Two flat steel handles, 3 mm thick, cross at a pivot like pliers and form a hand throttle. Each needs a grip; four are needed a year.

Positions count from the pivot, x along the handle.
- The part of the handle to be covered is 10 mm wide and centred 17 mm to the side of the pivot. It is straight from x = 32 outward, and there is room for the grip out to x = 130.
- The handles lie in planes 3.55 mm apart, but the grips should line up.
- They close through 25°, until both handles' x axes coincide. The grips must stop them there, 88 mm out, under a 400 N squeeze.
- A spring pushes them apart about 44 mm out: 14 mm outside, 1.1 mm wire, 50 long when free, solid at about 11. It should give about 10 N when open, and must not jump out.
- A 3 mm sensor lead runs along the face of one handle, under the grip.
- Wet hands, some with gloves.

One design can serve both handles if it is turned over for the second. The channel therefore lies 1.8 mm off the grip's middle, which brings the two grips into line. I print it in PA12 powder, since it has a long channel and a tilted spring seat.

The body is 88 mm long, 16 wide and 17 high, with 6 mm corners for the hand. The channel is 10.6 x 3.4 mm, and a 3.6 mm tunnel beside it takes the lead. The channel is open at both ends and leaves 0.3 mm at each edge of the handle and 0.2 mm at each face, so the part alone doesn't stay on: when open, the spring pushes it outward with 10 x sin 12.5° = 2.2 N, and a hand can pull far harder. If it slid off, the spring would fall out and the throttle would no longer open by itself. I therefore glue each grip to its handle with epoxy, on roughened and degreased steel, before the spring goes in. The face toward the tunnel gets epoxy only along its edges, so that the lead can still pass.

The spring sits on a tilted seat 15.5 mm across, round an 11.2 mm peg that stands 3 mm high, so it can't jump out. The seats are 36 mm apart when open and 17.4 when closed, clear of solid. At about 0.73 N/mm that is 10 N and 24 N.

The stop is an 8 mm post at x = 88 that reaches the handle's x axis. Its chamfered tip is 6 mm across: 400 / 28.3 = 14 MPa.

The part in CadQuery (millimetres):

```python
"""Grip. Sleeve on a tang, with a seat and peg for the spring, a bumper, and a tunnel for the potentiometer's lead."""

import math
import cadquery as cq

SQUEEZE = 25
HANDLE_T = 3
TANG_Y = 17
TANG_W = 10
LEVER_L = 122
LEVER_Z = 3.55
GRIP_X, GRIP_W, GRIP_H = 34, 16, 17
BUMPER_X, BUMPER_D = 88, 8  # the grips meet here at full thrust, under the middle of the hand
SPRING_X = 44
SPRING_D = 14
SPRING_WIRE = 1.1
SPRING_L = 36
POT_LEAD = 3


def sin(angle):
    return math.sin(math.radians(angle))


def cos(angle):
    return math.cos(math.radians(angle))


GRIP_Z = (HANDLE_T + LEVER_Z) / 2
SPRING_AT = SPRING_X * cos(SQUEEZE / 2) - (TANG_Y - GRIP_W / 2) * sin(SQUEEZE / 2)

s, c = sin(SQUEEZE / 2), cos(SQUEEZE / 2)
seat = cq.Plane(
    origin=(SPRING_AT * c + SPRING_L / 2 * s, SPRING_L / 2 * c - SPRING_AT * s, 0),
    xDir=(c, -s, 0),
    normal=(-s, -c, 0),
)

grip = (
    cq.Workplane("XY")
    .box(LEVER_L - GRIP_X, GRIP_W, GRIP_H)
    .translate(((GRIP_X + LEVER_L) / 2, TANG_Y, 0))
    .edges("|X")
    .fillet(6)
    .faces("|X")
    .edges()
    .fillet(1.2)
)

grip = grip.union(cq.Workplane(seat).circle((SPRING_D + 1.5) / 2).extrude(-7))
grip = grip.cut(cq.Workplane(seat).circle((SPRING_D + 1.5) / 2).extrude(3))
peg = (
    cq.Workplane(seat)
    .circle((SPRING_D - 2 * SPRING_WIRE - 0.6) / 2)
    .extrude(3)
    .faces("<Y")
    .edges()
    .chamfer(0.8)
)
bumper = (
    cq.Workplane("XZ", origin=(BUMPER_X, 0, 0))
    .circle(BUMPER_D / 2)
    .extrude(-TANG_Y)
    .faces("<Y")
    .edges()
    .chamfer(1)
)
grip = grip.union(peg).union(bumper)

tang = cq.Workplane("XY", origin=(LEVER_L / 2, TANG_Y, HANDLE_T / 2 - GRIP_Z))
lead_h = HANDLE_T / 2 + POT_LEAD + 0.6
grip = grip.cut(tang.box(2 * LEVER_L, TANG_W + 0.6, HANDLE_T + 0.4))  # with room for the epoxy that holds the grip on
grip = grip.cut(tang.box(2 * LEVER_L, POT_LEAD + 0.6, lead_h).translate((0, 0, -lead_h / 2)))

result = grip
```
